Cables and hoses rise through the hollow base axis of a robot arm and twist as it turns. The higher they are clamped, the less each metre twists. This part holds their clamp.

Requirements, from a datum midway between two M8 threads, 26 mm apart along y, in a level machined face (z = 0):

- The clamp is a P-clip for a 48 mm bundle, held by one M6 screw, 34 mm to the side of the bundle's middle. Its seat is upright, faces −x, and has the screw at x = 63, y = 0, z = 256.
- The bundle pulls with up to 100 N in any direction.
- The part stands in a round well of 180 mm radius, centred at x = −98, y = 20. A pipe flange of 65 mm radius has the same centre.
- A motor's flank stands at y = −49.
- The M8 screws are driven from above.
- Dry, indoors; 500 a year.

This is a tall arm with one small load at its top, so a bent strip does the job: S235, 50 wide and 6 thick, laser-cut, bent once through 90°, tapped and zinc plated.

The thickness comes from the pull. The bundle's middle can lie 34 mm above the screw, so 100 N at 290 mm makes 29 N m. The weakest section is the foot across its two Ø9 holes, with 32 mm of width left: 29,000 / (32 × 6² / 6) = 151 MPa, against a yield of 235. Six millimetres also gives the clip's M6 screw six full turns of thread, so no nut has to be held deep in the well.

The bend has an inner radius of one thickness. The leg ends 12 mm above the clip's screw. The foot starts 14 mm behind its holes and so stays 19 mm off the pipe's flange. The outer corners of the leg lie 173 mm from the well's centre, 7 mm inside its wall.

The part in CadQuery (millimetres):

```python
"""Harness bracket."""

import cadquery as cq

CLEAR = {3: 3.4, 4: 4.5, 5: 5.5, 6: 6.6, 8: 9, 10: 11, 12: 13.5, 16: 17.5, 20: 22, 24: 30}

HARNESS_FOOT = 26

# A strip along x with one bend up: the foot runs from 'start' to 'bend', and the leg on from there.
width = 50
thickness = 6
start = -14
bend = 57
leg = 256

# The inner radius is one thickness.
inner = bend + thickness
outer = bend + 2 * thickness
leg_start = 2 * thickness
top = leg_start + leg

bracket = (
    cq.Workplane("XZ")
    .moveTo(start, 0)
    .lineTo(bend, 0)
    .tangentArcPoint((outer, leg_start), relative=False)
    .lineTo(outer, top)
    .lineTo(inner, top)
    .lineTo(inner, leg_start)
    .tangentArcPoint((bend, thickness), relative=False)
    .lineTo(start, thickness)
    .close()
    .extrude(width / 2, both=True)
)

foot_holes = (
    cq.Workplane("XY")
    .pushPoints([(0, y) for y in (-HARNESS_FOOT / 2, HARNESS_FOOT / 2)])
    .circle(CLEAR[8] / 2)
    .extrude(thickness)
)

# A thread is drawn at its major diameter.
harness_thread = (
    cq.Workplane("YZ", origin=(inner, 0, top - 12))
    .circle(6 / 2)
    .extrude(thickness)
)

result = bracket.cut(foot_holes).cut(harness_thread)
```
